- Catches a roller on whichever mould stops at the take-out, and pulls it 30 mm toward the table's axis. Datum: draw rod's axis, above the roller's resting centre; x toward the table's axis.
- Draw rod: 25 mm round, along x, its end face at x = 27 mm; from it stands an M12 stud, 24 mm long, with a 9.4 mm neck at the face.
- Roller: 26 mm across, between 44 and 56 mm below the datum. Its support ends 57 mm below.
- Rollers arrive sideways on a 387 mm circle and must pass in and out freely, with 2 mm to spare on the pulling side.
- Pull: 1.56 kN, and up to 1.87 kN at the highest air pressure, 15 times a minute.
- Room: 45 mm outward, 40 mm upward.
- Beside hot glass, without oil.
- 10 a year.

The rollers cross the hook at every step, so its channel must be open at both sides. I mill it from a block of C45, 54 mm long and 50 mm wide; ten small blocks a year need no pattern, and C45 stands the roller's rubbing.

The underside is cut away 14 mm deep from x = −15 mm inward. What remains is a jaw 12 mm thick behind the roller, with the 2 mm of play asked for. The roller's circle curves away from the jaw by 0.8 mm at its edges, so a straight jaw is enough. The roof clears the roller by 3 mm, and the jaw's tip clears its support by 2 mm.

At the jaw's root the pull has a lever of about 9 mm: 1,870 × 9 / 1,200 mm³ = 14 MPa. The draw rod screws into an M16 thread, 27 mm deep. The pull lies 50 mm below that joint, and bends it with 94 N m. To keep the rod's shoulder, a ring of 12 to 24 mm, from lifting, an M12 stud would need a tension of 94 N m / 3.75 mm + 1.9 kN = 27 kN. That is 390 MPa in its neck, where C45 may yield. With M16 the ring is 16 to 24 mm, and 94 N m / 4.33 mm + 1.9 kN = 24 kN is enough. Tightening with 80 N m gives about 25 kN, or 190 MPa in a 13 mm neck. So I ask the draw rod's designer for an M16 stud at this end, still 24 mm long, with a 13 mm neck at the face; the hook is drawn for it, and doesn't fit the M12 one. The upper outer corner is sloped off.

The part in FreeCAD (millimetres):

```python
"""Opener hook. Each mould's roller runs in on the inner side of its jaw at the take-out; z = 0 at the draw rod's axis."""

import FreeCAD as App
import Part
from FreeCAD import Vector

THREADS = {16: (2, 14)}
TABLE_TOP = 580
SEAT_T = 30
HOLDER_H = 112
LINK_Z = SEAT_T + HOLDER_H / 2
ROLLER_Z = 42
ROLLER_D = 26
ROLLER_H = 13
DRAW_Z = 765
TIE_BAR_T = 20
JAW_L = 54
JAW_W = 50
JAW_PLAY = 2
X = Vector(1, 0, 0)


def slab(x0, x1, y0, y1, z0, z1):
    return Part.makeBox(x1 - x0, y1 - y0, z1 - z0, Vector(x0, y0, z0))


def tapped(place, way, d, depth):
    """The cutter for a tapped hole that runs in from place, against way."""
    pitch, core = THREADS[d]
    thread = Part.makeCylinder(d / 2, depth, place, -way)
    return thread.fuse(Part.makeCylinder(core / 2, depth + 2 * pitch, place, -way))


DRAW_STUDS = (24, TIE_BAR_T + 15)

foot, jaw, half = TABLE_TOP + LINK_Z + ROLLER_Z + 2 - DRAW_Z, -ROLLER_D / 2 - JAW_PLAY, JAW_L / 2

# x, z and corner radius
corners = [(-half, foot, 0), (half, foot, 0), (half, 17, 4), (-4, 17, 12), (-half, -12, 12)]
points = [Vector(x, -JAW_W / 2, z) for x, z, r in corners]
hook = Part.Face(Part.makePolygon(points + points[:1])).extrude(Vector(0, JAW_W, 0))
for x, z, r in corners:
    if r:
        hook = hook.makeFillet(r, [e for e in hook.Edges if e.CenterOfMass.distanceToPoint(Vector(x, 0, z)) < 0.001])

hook = hook.cut(slab(jaw, half, -JAW_W, JAW_W, foot, foot + ROLLER_H + 1))
hook = hook.cut(tapped(Vector(half, 0, 0), X, 16, DRAW_STUDS[0] + 3))  # M16, to hold the rod's shoulder shut against the pull's bending

result = hook.removeSplitter()
Part.show(result)
```
